Under the nose of a spraying drone, each front leg needs a holder that bolts to the flat underside of the body.

Take the point where the leg's axis meets that underside as datum, with x toward the foot.

- The leg is a tube of 18 mm outside diameter, leaning 42° from upright. Its end lies 16 mm down the axis.
- An M3 cross bolt passes through the leg 40 mm down the axis.
- Four M4 bolts come through the body's floor at x -24, y ±8 and x -10, y ±22.
- A drain sits in the floor at x -24, at y 30 on the left leg and y -30 on the right. Its rubber lip is 9.6 mm across and stands 0.8 mm below the underside.
- In a 3 g landing the leg brings 125 N upward and a bending moment of about 15 N m, mostly sideways to its lean.
- It gets wet with spray liquid and knocked by stones.
- Left and right use the same piece; 2,000 are needed a year.

A sloping sleeve on a broad flange, with ribs between, suits moulding in glass-filled nylon, which also stands the wet.

The sleeve is 24 mm across at its mouth, about 3 mm of wall round an 18.1 mm bore, and holds 38 mm of the tube. A 2.5 mm web stops the tube's end; above it the socket is cored from the top, so no thick lump remains.

The flange is 4.5 mm thick and 58 mm wide, because the moment acts mostly sideways. Even if one bolt works against another 44 mm away, it pulls with only 15 N m / 44 mm = 340 N. Three gussets about 3 mm thick, one at the heel and one on each side, carry the bending from sleeve to flange and leave room for the nuts. The cross hole and the four bolt holes are drilled after moulding, which saves slides.

Two of the flange's corners are at x -16, y ±29, which clears the drain's lip by 0.8 mm. At x -20 the flange would run 1.4 mm over the lip and couldn't lie flat there. Both sides are cut back alike, so that left and right stay the same piece.

CAD program (build123d, mm):

```python
"""Front leg socket."""

from math import cos, radians, tan
from build123d import *

FIT = 0.1  # play of a slip fit
DRAFT = 1
LEG_D = 18
FRONT_LEG, REAR_LEG = (42, -56), (47, 60)  # lean from upright, heading
LEG_SOCKET_D, LEG_SOCKET_LENGTH, LEG_SEAT, LEG_BOLT, LEG_FLANGE_T = 24, 54, 16, 40, 4.5
LEG_SCREWS = {FRONT_LEG[0]: [(-24, 8), (-10, 22)], REAR_LEG[0]: [(-20, 9), (-5, 18.5)]}
LEG_FLANGE = {FRONT_LEG[0]: [(-35, 14), (-16, 29), (-3, 29), (24, 15)], REAR_LEG[0]: [(-32, 15), (-17, 25.5), (1, 25.5), (24, 15)]}  # the front one clears the drain's lip
LEG_RIB_T = 3
UP = (Align.CENTER, Align.CENTER, Align.MIN)
CUT = Mode.SUBTRACT
SIDES = (1, -1)


def post(d, start, end, draft=0, mode=Mode.ADD):
    """A round boss from one point to another, d across at its start and narrowing by its draft."""
    way = Vector(end) - Vector(start)
    with Locations(Plane(start, z_dir=way)):
        if draft:
            Cone(d / 2, d / 2 - way.length * tan(radians(draft)), way.length, align=UP, mode=mode)
        else:
            Cylinder(d / 2, way.length, align=UP, mode=mode)


def bore(d, start, end, draft=0):
    post(d, start, end, draft, CUT)


def outline(points, plane=Plane.XY, radius=0, inset=0):
    """A polygon on a plane, drawn in by inset, with rounded corners."""
    if sum(a[0] * b[1] - b[0] * a[1] for a, b in zip(points, [*points[1:], points[0]])) < 0:
        points = points[::-1]
    with BuildSketch(plane) as sketch:
        Polygon(*points, align=None)
        if inset:
            offset(amount=-inset, kind=Kind.INTERSECTION)
        if radius:
            fillet(sketch.vertices(), radius)
    return sketch.sketch


def span(x0, x1, y0, y1):
    return [(x0, y0), (x1, y0), (x1, y1), (x0, y1)]


def level(z):
    return Plane.XY.offset(z)


def facet(corners, inside):
    """The plane through three corners, facing away from a point inside."""
    a, b, c = map(Vector, corners)
    normal = (b - a).cross(c - a)
    return Plane(a, z_dir=normal if normal.dot(a - Vector(inside)) > 0 else -normal)


def spot(place, *point):
    return [round(v, 9) for v in (place * Pos(*point)).position]


def leg_screws(lean):
    return [(x, k * y) for x, y in LEG_SCREWS[lean] for k in SIDES]


def leg_axis(lean):
    """In a leg socket: z runs down the leg."""
    return Rot(0, 180 - lean, 0)


lean = FRONT_LEG[0]
drilled = True

axis, half = leg_axis(lean), LEG_FLANGE[lean]
flange = [*half, *[(x, -y) for x, y in half[::-1]]]
heel, _, heel_z = spot(axis.inverse(), half[0][0] + 6, 0, -LEG_FLANGE_T)
under, r = LEG_FLANGE_T / cos(radians(lean)), LEG_SOCKET_D / 2
with BuildPart() as socket:
    post(LEG_SOCKET_D, spot(axis, 0, 0, LEG_SOCKET_LENGTH), spot(axis, 0, 0, -20), -0.8)
    for turn, reach, low, high in ((0, heel, heel_z, 20), (90, 22, under, 28), (-90, 22, under, 28)):  # gussets between the screws
        place = axis * Rot(0, 0, turn)
        with BuildPart():
            extrude(place * outline(span(r - 2, reach, -LEG_RIB_T / 2, LEG_RIB_T / 2), level(low - 4), inset=-0.3), high - low + 6, taper=0.7)
            split(bisect_by=facet([spot(place, reach, 0, low + 2), spot(place, reach, 1, low + 2), spot(place, r, 0, high)], (0, 0, 0)), keep=Keep.BOTTOM)
    split(bisect_by=Plane.XY, keep=Keep.BOTTOM)
    loft([outline(flange, radius=7), outline(flange, Plane((LEG_FLANGE_T * tan(radians(lean)), 0, -LEG_FLANGE_T)), 6.7, 0.3)])
    bore(LEG_D + FIT, spot(axis, 0, 0, LEG_SEAT), spot(axis, 0, 0, LEG_SOCKET_LENGTH))
    bore(LEG_D + 1.2, spot(axis, 0, 0, LEG_SOCKET_LENGTH), spot(axis, 0, 0, LEG_SOCKET_LENGTH - 1.2), 30)
    bore(LEG_D, spot(axis, 0, 0, LEG_SEAT - 2.5), spot(axis, 0, 0, -20), -DRAFT)
    if drilled:
        bore(3.4, spot(axis, 0, -20, LEG_BOLT), spot(axis, 0, 20, LEG_BOLT))
        for at in leg_screws(lean):
            bore(4.5, (*at, 0), (*at, -LEG_FLANGE_T))

result = socket.part
```
